A plastic lid covers the cells in a steel battery box. It needs four fixing points outside the box, two at each end, so that no screw can drop in among the live poles.

Measure outward from the box's end wall, which is 4 mm steel. The lid is 3 mm thick and reaches out through notches 30 mm wide in that wall. Its screw holes, 6.6 mm wide so that the plastic can grow, lie 11 mm out, on the notch's centre. Its underside is level with the notch's floor. The screws are M5 × 8 and must not stick out below. Someone may lean on a fixing point with 200 N. Keep within 30 mm of the wall. Some acid mist is possible. Eight a year.

Each fixing point is a small flat ear, 28 × 22 × 5, welded to the outside of the end wall with its top at the lid's level. The M5 hole is in its middle, 11 mm from the wall.

The screw's 8 mm pass through 3 of lid and fill the ear's 5 mm exactly, a full diameter of thread with nothing protruding. A 200 N push at the hole bends the root with 2.2 N m, about 19 MPa over 28 × 5 mm.

S235 is enough at that stress and welds to the box. The ears are laser cut without the hole. After welding, its centre is marked through the lid's own hole with a 6.5 mm transfer punch, then drilled 4.2 mm and tapped M5, so small errors in placing the ears don't matter. They are then painted with the box against the acid.

The model, in build123d:

```python
"""Lid ear, drawn about its hole, with its underside at z = 0. Either 28 mm edge, at y = -11 or 11, is welded to the box's end wall."""

from build123d import *

BOX_EAR = (28, 22, 5)
CUT = Mode.SUBTRACT


def rect(x0, x1, y0, y1, r=0, mode=Mode.ADD):
    with Locations(((x0 + x1) / 2, (y0 + y1) / 2)):
        if r:
            RectangleRounded(abs(x1 - x0), abs(y1 - y0), r, mode=mode)
        else:
            Rectangle(abs(x1 - x0), abs(y1 - y0), mode=mode)


def holes(d, points):
    with Locations(*points):
        Circle(d / 2, mode=CUT)


def plain_plate(x0, x1, y0, y1, t, r=0, drilled=()):
    with BuildPart() as plate:
        with BuildSketch():
            rect(x0, x1, y0, y1, r)
            for d, points in drilled:
                holes(d, points)
        extrude(amount=t)
    return plate.part


w, d, t = BOX_EAR

result = plain_plate(-w / 2, w / 2, -d / 2, d / 2, t, 0, [(5, [(0, 0)])])
```
